The connector box at the back of our robot's base is open on top for wiring, and needs closing against dust and splashes.

Dimensions run from the swing axis, with x forward. The opening spans x −676 to −414 and is 540 wide. Around it is a milled face, ending at about x −725 at the back, x −368 in front and y ±338. It has eight M6 threads at x −695 and −394, y ±97 and ±290. A 2 mm rubber gasket lies on the face and is squeezed to 1.7.

The frame carries a stop dog that sweeps 46 mm above the face, out to a radius of 365. Fitters will use the box as a step, so reckon with 100 kg on one boot, 250 mm long. It comes off for every wiring job. Yearly need: 400.

Someone standing on it sets the thickness. A boot 250 long at mid-span of the 262 mm opening loads a strip with 981 N × 262 / 4 = 64 N m. In 4 mm steel that is 96 MPa and a sag of about 1.3 mm, so S235 springs back and needs no ribs.

It therefore stays a flat laser-cut sheet, 377 by 690, powder coated. With gasket and M6 heads it rises about 12 mm, far below the passing dog.

The lid reaches past the milled face by about 2 mm at the back, 6 at the sides and 18 in front. Water then runs off outside the gasket's edge, and the corners are rounded to 26 mm for the fitters' shins.

Eight 6.6 mm holes follow the threads. Their spacing is about 194 mm across the lid, but 301 along its two ends, and the sheet is too limp to spread the pressure of a solid rubber gasket between them. Squeezing such a gasket, some 40 mm wide, by 0.3 takes about 20 N per mm. Even a 100 mm wide strip of the lid would then bow up 0.7 mm between screws 194 apart, and more at the ends, so splashes can creep in.

Before the lid is made, the gasket must change to soft closed-cell sponge rubber, 2 mm thick, with a 1.6 mm thick M6 washer round each screw, in a 13 mm hole, to stop the squeeze at 0.4. Sponge pushes back with about 1 N per mm, and the lid bows only some 0.2 mm at the ends. The boot's load then rests at the screws, 301 apart, which makes 111 MPa and a sag of 2 mm; S235 still springs back.

The part in build123d (millimetres):

```python
"""Base lid."""

import math
from collections import namedtuple
from build123d import *

CLEAR = {3: 3.4, 4: 4.5, 5: 5.5, 6: 6.6, 8: 9, 10: 11, 12: 13.5, 16: 17.5, 20: 22, 24: 30}
BASE_BACK = -731
BOX_FRONT = -332
BOX_HALF = 345
X, Y, Z = Vector(1, 0, 0), Vector(0, 1, 0), Vector(0, 0, 1)


def closed(arcs):
    """A face from arcs (start, middle, end) or corners (point,), joined by straight lines."""
    edges = []
    for this, following in zip(arcs, arcs[1:] + arcs[:1]):
        if len(this) == 3:
            edges.append(Edge.make_three_point_arc(*this))
        if (following[0] - this[-1]).length > 1e-6:
            edges.append(Edge.make_line(this[-1], following[0]))
    face = Face(Wire(edges))
    return face if face.normal_at().Z > 0 else closed([arc[::-1] for arc in arcs[::-1]])


def outline(*corners):
    """A face through corners (u, v) or (u, v, radius)."""
    points, arcs = [Vector(*c[:2]) for c in corners], []
    for k, (corner, p) in enumerate(zip(corners, points)):
        if len(corner) < 3:
            arcs.append((p,))
            continue
        a, b = (points[k - 1] - p).normalized(), (points[(k + 1) % len(points)] - p).normalized()
        r, half = corner[2], math.acos(a.dot(b)) / 2
        arcs.append((p + a * (r / math.tan(half)), p + (a + b).normalized() * (r / math.sin(half) - r), p + b * (r / math.tan(half))))
    return closed(arcs)


def disc(d, u=0, v=0):
    return Face(Wire.make_circle(d / 2, Plane((u, v, 0))))


def oblong(u0, u1, v0, v1, r=0):
    return outline(*[(u, v, r) if r else (u, v) for u, v in ((u0, v0), (u1, v0), (u1, v1), (u0, v1))])


def turned(*corners):
    """A solid about z from its half section (radius, z) or (radius, z, corner radius)."""
    return Solid.revolve(outline(*corners).moved(Rot(90, 0, 0)), 360, Axis.Z)


def facing(at, out, across=None):
    """The place whose z points along out."""
    out = Vector(out)
    return Plane(Vector(at), x_dir=across or (X if abs(out.X) < 1e-6 else Z.cross(out)), z_dir=out).location


Seat = namedtuple("Seat", "at out d depth core lead keep", defaults=(0, 0, 0))
Flat = namedtuple("Flat", "at out face depth")
Drill = namedtuple("Drill", "at out d depth tap thread ream sink", defaults=(0, 0, False, 0))


def cutter(feature):
    if isinstance(feature, Flat):
        return Solid.extrude(feature.face, Z * feature.depth).moved(facing(feature.at, feature.out))
    r, deep = feature.d / 2, feature.depth
    if isinstance(feature, Seat) and feature.keep:
        k = feature.keep / 2
        mouth = [(k - feature.lead - 0.5, deep + 0.5), (k, deep - feature.lead)] if feature.lead else [(k, deep + 0.5)]
        return turned((k, 0), (r, 0), (r, deep + 0.5), *mouth).moved(facing(feature.at, feature.out))
    if isinstance(feature, Seat):
        mouth = [(r, deep - feature.lead), (r + feature.lead + 0.5, deep + 0.5), (0, deep + 0.5)] if feature.lead else [(r, deep), (0, deep)]
        return turned((0, 0), (r, 0), *mouth).moved(facing(feature.at, feature.out))
    deep += 2 * feature.ream
    wall = [(r, -feature.thread), (feature.tap / 2, -feature.thread), (feature.tap / 2, 0.5)] if feature.tap else [(r, 0.5)]
    if feature.sink:
        wall = [(r, r - feature.sink / 2), (feature.sink / 2 + 0.5, 0.5)]
    return turned((0, -deep - 0.6 * r), (r, -deep), *wall, (0, 0.5)).moved(facing(feature.at, feature.out))


def cut(*solids):
    """Takes the solids out of the part that is being built; those that lie apart go together."""
    left = [(solid, solid.bounding_box(optimal=False)) for solid in solids]
    while left:
        batch, rest = [], []
        for solid, box in left:
            (rest if any(box.overlaps(other) for _, other in batch) else batch).append((solid, box))
        add([solid for solid, _ in batch], mode=Mode.SUBTRACT)
        left = rest


def machine(*lists):
    """Takes milled and drilled features out of the part that is being built."""
    for features in lists:
        if all(isinstance(f, Drill) for f in features):
            add([cutter(f) for f in features], mode=Mode.SUBTRACT)
        else:
            cut(*map(cutter, features))


LID_SCREWS = [(x, y) for x in (BOX_FRONT - 62, BASE_BACK + 36) for y in (-290, -97, 97, 290)]
Blank = namedtuple("Blank", "face t bends holes", defaults=((), ()))
BEND, K_FACTOR = 1.5, 0.43


def allowance(t, angle):
    return math.radians(abs(angle)) * (BEND + K_FACTOR) * t


def pierced(face, *holes):
    return (face - [hole if isinstance(hole, Face) else disc(*hole) for hole in holes]).face()


def bend_centre(t, start, angle):
    return Vector(start, 0, t + BEND * t if angle > 0 else -BEND * t)


def legs_of(blank):
    """For each leg: where it begins in the flat, and the place that the folds give the flat there."""
    legs = [(-5000, Location())]
    for start, angle in blank.bends:
        centre, done = bend_centre(blank.t, start, angle), start + allowance(blank.t, angle)
        legs.append((done, legs[-1][1] * Pos(centre) * Rot(0, -angle, 0) * Pos(-done, 0, -centre.Z)))
    return legs


BASE_LID = Blank(pierced(oblong(BASE_BACK + 4, BOX_FRONT - 18, -BOX_HALF, BOX_HALF, 26), *[(CLEAR[6], x, y) for x, y in LID_SCREWS]), 4)
blank = BASE_LID

t, box = blank.t, blank.face.bounding_box()
with BuildPart() as part:
    for (done, place), (start, angle) in zip(legs_of(blank), [*blank.bends, (5000, 0)]):
        extrude((blank.face & oblong(done, start, -5000, 5000)).moved(place), t, dir=Plane(place).z_dir)
        if angle:
            edge = oblong(box.min.Y, box.max.Y, 0, t).moved(facing(X * start, X, Y))
            add(Solid.revolve(edge, abs(angle), Axis(bend_centre(t, start, angle), Y * -math.copysign(1, angle))).moved(place))
    if blank.holes:
        machine(blank.holes)

result = part.part
```
